Rain collects for a moment in the open motor well of a drone's pod, and a circuit board lies right below it. Three motor leads, 3 mm in diameter and 9 mm apart in a row, go down through a slot with round ends, 30 mm long and 10 mm wide, at least 6 mm deep. The slot is that large because the plug on the leads has to pass first. Close it round the leads afterwards, with the plug already on; the joint sees motor warmth and vibration. The yearly number is 600.

The slot has to be filled after the plug is through, so the seal is a soft block that goes round the leads and is pushed in. Silicone stays elastic in the motor's warmth.

The outline follows the slot with 0.7 mm more on every side, 31.4 × 11.4 mm, so it is squeezed all round and holds itself. It is 4 mm thick, which gives the edge enough height to grip without tilting and fits in the slot's depth.

Three holes of 3 mm at 9 mm spacing match the leads. At assembly the seal is slit with a blade from its edge to each hole, as the plug can't pass through them. A little silicone sealant closes the slits and beds the leads.

The shape is flat with straight sides, so it is laser cut from sheet and needs no mould.

The part in OpenSCAD (millimetres):

```openscad
// Lead seal. Closes the lead slot round the three phase leads; it is slit to each hole, and they are bedded in silicone.

$fn = 96;

PHASE_PITCH = 9;
PHASE_SLOT_W = 10;
SEAL_T = 4;
SEAL_SQUEEZE = 0.7;
MR60_W = 20;

module phase_slot(margin = 0) {
    hull()
        for (y = [-MR60_W / 2, MR60_W / 2])
            translate([0, y])
                circle(d = PHASE_SLOT_W + 2 * margin);
}

linear_extrude(height = SEAL_T)
    difference() {
        phase_slot(SEAL_SQUEEZE);
        for (i = [-1 : 1])
            translate([0, i * PHASE_PITCH])
                circle(d = 3);
    }
```
